Opened with one hand, this lid keeps room light out of a spectrophotometer's sample chamber, must stay open by itself and is wiped with ethanol; 1,200 are needed a year. In mm, with x from the lid's middle, y rearward and z up from the bench, it continues a cover whose top arcs through (y, z) = (-18, 180), (230, 222) and (450, 190) and whose front is curved to R2,186 about x 154, where it stands at y -18 at z 53, and leans 1°; its seat is 145.2 wide, lies 3.1 below those faces, and ends at y 281 and at z 124.5, above a finger recess; from y 257 to its end it drops to z 198 as a hinge channel. The chamber below is 125 wide, from y 13 to 251, with 1.5 walls ending 4.2 to 5.2 under the arc, lowest at the rear; hinge blocks 20 wide at x ±46 hold pins of 4 diameter at y 270, z 212, about which the lid turns 100° onto the cover's rear edge.

The lid must match a curved cover, trap light and carry its own hinge, and one ABS injection moulding does all three. The shell is 3 mm thick for the 3.1 mm seat, and 144 mm wide, which leaves 0.6 mm a side. Its front apron reaches down to z 125, where fingers find its edge above the recess.

A closed rib hangs inside the chamber's walls, 11 mm below the outer face. The walls end 4.2 to 5.2 mm below it, so the two overlap by at least 5.8 mm and light has no straight way in. The rib is at most 2 mm thick against the 3 mm shell, to limit sink marks.

Four lugs straddle the hinge blocks with at least 0.3 mm clearance, and their 4.25 mm holes turn freely on the pins. Lugs as thick as the 3 mm shell and without draft would leave sink marks in the top and drag in the mould, so these are 2 mm thick at the root and taper 0.5° a side, to 1.8 mm at the tip. The rear edge stops at y 275. Its corner then swings √(5² + 8.8²) = 10.1 mm from the pins, just inside the seat's end at 11 mm.

At 100° the lid is only just past balance, so whether a knock shuts it is to be tested.

The model, in build123d:

```python
"""Lid. Here x runs from the cover's middle, so the lid's middle is at x = -154."""

from functools import cache
from math import radians, tan
from build123d import *

WIDTH, DEPTH, WALL, DRAFT = 590, 450, 3, 1
FRONT, BOW = -18, 20
RIM_Z = 53
ARCH = (FRONT, 180), (230, 222), (DEPTH, 190)
CELL_X = -154
LID_W, LID_BACK, APRON_Z = 144, 275, 125
HINGE_Y = 270
HINGE_Z = 212
HINGE_X = 46
HINGE_W = 20
HINGE_HOLE = 4.25
CHANNEL_Z = 198
CHAMBER_W = 125
CHAMBER_Y = (13, 251)
X = Vector(1, 0, 0)
Z = Vector(0, 0, 1)
CUT, KEEP = Mode.SUBTRACT, Mode.INTERSECT
DOWN = (Align.CENTER, Align.CENTER, Align.MAX)
FLIP = Rot(180, 0, 0)


def facing(way, x=0, y=0, z=0):
    """A place whose z points the given level way, and whose y points up."""
    return Plane((x, y, z), Z.cross(way), way).location


def spots(points, z=0, on=(Location(),), flip=False):
    """Places at points, at height z, in each of the frames."""
    return [frame * Pos(*tuple(p)[:2], z) * (FLIP if flip else Pos()) for frame in on for p in points]


def block(x, y, z, mode=Mode.ADD):
    with Locations((min(x), min(y), min(z))):
        Box(*(abs(b - a) for a, b in (x, y, z)), align=Align.MIN, mode=mode)


def drill(d, depth, *places):
    with Locations(*places):
        Cylinder(d / 2, depth, align=DOWN, mode=CUT)


def drafted(x, y, z0, z1, draft, r=0):
    """A block that has the given sizes at z0, and narrows toward z1."""
    with BuildPart() as part:
        for z, less in ((z0, 0), (z1, abs(z1 - z0) * tan(radians(draft)))):
            with BuildSketch(Plane((sum(x) / 2, sum(y) / 2, z))) as plan:
                Rectangle(x[1] - x[0] - 2 * less, y[1] - y[0] - 2 * less)
                if r:
                    fillet(plan.vertices(), r - less)
        loft(ruled=True)
    return part.part


def about(middle, width):
    return middle - width / 2, middle + width / 2


def inset(span, by):
    return span[0] + by, span[1] - by


HINGES = spots([(CELL_X + s * HINGE_X, HINGE_Y) for s in (-1, 1)], CHANNEL_Z)


def plan(w):
    """The cover's outline at its rim, w inside the skin."""
    with BuildSketch() as outline:
        radius = (WIDTH ** 2 / 4 + BOW ** 2) / (2 * BOW)
        with Locations((0, DEPTH - w)):
            Rectangle(WIDTH - 2 * w, 2 * DEPTH, align=(Align.CENTER, Align.MAX))
        with Locations((0, FRONT + radius)):
            Circle(radius - w, mode=KEEP)
        fillet(outline.vertices().sort_by(Axis.Y)[:2], 14 - w)
        fillet(outline.vertices().sort_by(Axis.Y)[-2:], 12 - w)
    return outline.sketch


def arch(w):
    """All that lies w or more under the arched top."""
    curve = Edge.make_three_point_arc(*[(0, y, z) for y, z in ARCH])
    return Solid.make_cylinder(curve.radius - w, 2 * WIDTH, Plane(curve.arc_center - X * WIDTH, -Z, X))


@cache
def hull(w, *hollows):
    with BuildPart() as part:
        with BuildSketch(Plane.XY.offset(RIM_Z)):
            add(plan(w))
        extrude(amount=180, taper=DRAFT)
        add(arch(w), mode=KEEP)
        for hollow in hollows:
            add(hollow, mode=CUT)
        fillet([e for f in part.faces() if f.normal_at().Z > 0.9 for e in f.edges()], max(5 - w, 1))
    return part.part


with BuildPart() as lugs:  # 2 thick at the root, and tapered to leave the mould
    for hinge in HINGES:
        for x in about(hinge.position.X, HINGE_W + 2.6):
            add(drafted(about(x, 2), about(HINGE_Y, 30), HINGE_Z + 7, HINGE_Z - 5, 0.5))
    with BuildSketch(Plane.YZ.offset(CELL_X - LID_W / 2)):
        with BuildLine():
            ThreePointArc((HINGE_Y - 4.5, HINGE_Z - 0.5), (HINGE_Y, HINGE_Z - 4.5), (HINGE_Y + 4.5, HINGE_Z - 0.5))
            Polyline((HINGE_Y + 4.5, HINGE_Z - 0.5), (HINGE_Y + 4.8, 225), (HINGE_Y - 13, 225), (HINGE_Y - 4.5, HINGE_Z - 0.5))
        make_face()
    extrude(amount=LID_W, dir=X, mode=KEEP)
with BuildPart() as ribs:  # light trap and hinge lugs
    add(drafted(about(CELL_X, CHAMBER_W - 11), inset(CHAMBER_Y, 7), 175, 225, -0.5, 4))
    add(drafted(about(CELL_X, CHAMBER_W - 13.4), inset(CHAMBER_Y, 8.2), 175, 225, 0.5, 2.8), mode=CUT)
    add(arch(11), mode=CUT)
    add(lugs.part)
    add(arch(1), mode=KEEP)
with BuildPart() as lid:
    add(hull(0))
    add(hull(WALL), mode=CUT)
    block(about(CELL_X, LID_W), (-40, LID_BACK), (APRON_Z, 240), KEEP)
    add(ribs.part)
    drill(HINGE_HOLE, LID_W, facing(X, CELL_X + LID_W / 2, HINGE_Y, HINGE_Z))

result = lid.part
```
